Coiled torch and earth leads hang on the sides of a welding cart, in bundles up to 28 mm thick and 50 mm high, and with a hand leaning on them they pull down with 100 N up to 32 mm out from the side rail. The holder sits on the rail's flat outer face, where two holes for M6 bolts lie 33 mm apart along the rail, with at least 16 mm of flat to each side of their line, though on one side it narrows from about the upper hole to 9.5 mm at the rail's end; the rail ends 11.6 mm above the upper hole. Leads are thrown on and pulled off many times a day, so nothing may cut their jackets, and the need is 40,000 a year.

A strip with two bends gives a shelf for the leads and an upright to keep them on. It is stamped from 3 mm S235, 18 mm wide, then bent, tumbled and zinc plated, because paint would soon rub off under the leads.

The strip lies flat on the rail and steps outward just past its end: the step's underside is 12.5 mm above the upper hole, and the rail stops at 11.6. The upright stands with its inner face 35 mm out and rises 60 mm above the step, which holds the bundle.

The load's lever to the middle of the strip is 30.5 mm, so the moment is 3,050 Nmm. At the upper hole 11 mm of width is left, with 16.5 mm3. That gives 185 MPa against 235, so 3 mm is needed: 2.5 mm would reach 268.

The tip is rounded to 8.5 mm for the sake of the jackets.

The part in CadQuery (millimetres):

```python
"""Hook."""

import cadquery as cq
from cadquery.selectors import NearestToPointSelector

CORNER_R = 2
BOLT_HOLE = 7  # clearance for M6
HOOK_T, HOOK_W, HOOK_TIP_R, HOOK_PITCH = 3, 18, 8.5, 33
HOOK_TAIL, HOOK_STEP, HOOK_OUT, HOOK_TIP = 17, 15.5, 38, 76  # step and tip: above the upper bolt

tail = -HOOK_PITCH - HOOK_TAIL
back, under = HOOK_STEP - HOOK_T, HOOK_OUT - HOOK_T
hook = (
    cq.Workplane("XZ")
    .polyline([
        (tail, 0), (HOOK_STEP, 0), (HOOK_STEP, under), (HOOK_TIP, under),
        (HOOK_TIP, HOOK_OUT), (back, HOOK_OUT), (back, HOOK_T), (tail, HOOK_T),
    ])
    .close()
    .extrude(HOOK_W / 2, both=True)
)

# bends: inside, then outside
hook = hook.edges(
    NearestToPointSelector((back, 0, HOOK_T)) + NearestToPointSelector((HOOK_STEP, 0, under))
).fillet(HOOK_T)
hook = hook.edges(
    NearestToPointSelector((HOOK_STEP, 0, 0)) + NearestToPointSelector((back, 0, HOOK_OUT))
).fillet(2 * HOOK_T)

hook = hook.edges("|Z and <X").fillet(CORNER_R)
hook = hook.edges("|Z and >X").fillet(HOOK_TIP_R)

bolt_holes = (
    cq.Workplane("XY")
    .pushPoints([(0, 0), (-HOOK_PITCH, 0)])
    .circle(BOLT_HOLE / 2)
    .extrude(HOOK_T)
)

result = hook.cut(bolt_holes)
```
